When a disc brake on a manipulator closes, the disc drags its round shoe sideways with 2.1 kN. Design the housing for the bush that takes this force off the cylinder's rod. The bush is 45 x 50 mm and 30 mm long. The housing is welded into a steel plate, 12 or 15 mm thick, whose top carries the cylinder, and it must end flush there. The disc lies 42 mm below that face. With the brake on, the shoe's steel body reaches from 5 to 36 mm above the disc, and it lifts by 5 mm. Bolts with 16 mm nuts stand on a 94 mm square round the same centre. Dust is present. A year's need is 450.

A ring turned from S355 tube is enough: 60 mm outside, 50 mm bore and 30 mm long, to hold the bush over its whole length.

Flush with the plate's top, it ends 12 mm above the disc. With the brake on, 24 mm of the shoe's body is then inside, and the drag presses on the bush with 2,100 / (24 x 45) = 1.94 MPa on average. But it acts at the disc, 24 mm below the middle of this length, and tips the shoe. If the bush alone holds the shoe upright, the pressure at its lower edge reaches 1.94 x (1 + 6 x 24 / 24) = 13.6 MPa. A wrapped bronze bush with a PTFE lining bears several times that. A longer guide would hold the shoe better but come closer to the disc.

The 5 mm wall leaves metal to weld to. Welding will pull the ring out of round, so the bore is finished afterwards, in place, before the bush is pressed in. To leave metal for this, it is first turned to 49 mm only; the program shows it finished, with its chamfers. The outside stays well clear of the nuts, whose centres are 66 mm out. All edges have 0.5 mm chamfers, which lead the bush in.

CAD program (FreeCAD, mm):

```python
"""Shoe guide. Its end toward the disc is z = 0; its other end, z = 30, lies flush with the plate's top."""

import FreeCAD as App
import Part
from FreeCAD import Vector

EDGE = 0.5
GUIDE_D, GUIDE_BORE, GUIDE_LONG = 60, 50, 30  # the shoe slides in a bushed guide, which takes the drag off the rod

d = GUIDE_D
bore = GUIDE_BORE
long = GUIDE_LONG

tube = Part.makeCylinder(d / 2, long).cut(Part.makeCylinder(bore / 2, long))
rims = [e for e in tube.Edges if isinstance(e.Curve, Part.Circle)]
tube = tube.makeChamfer(EDGE, rims)

result = tube
Part.show(result)
```
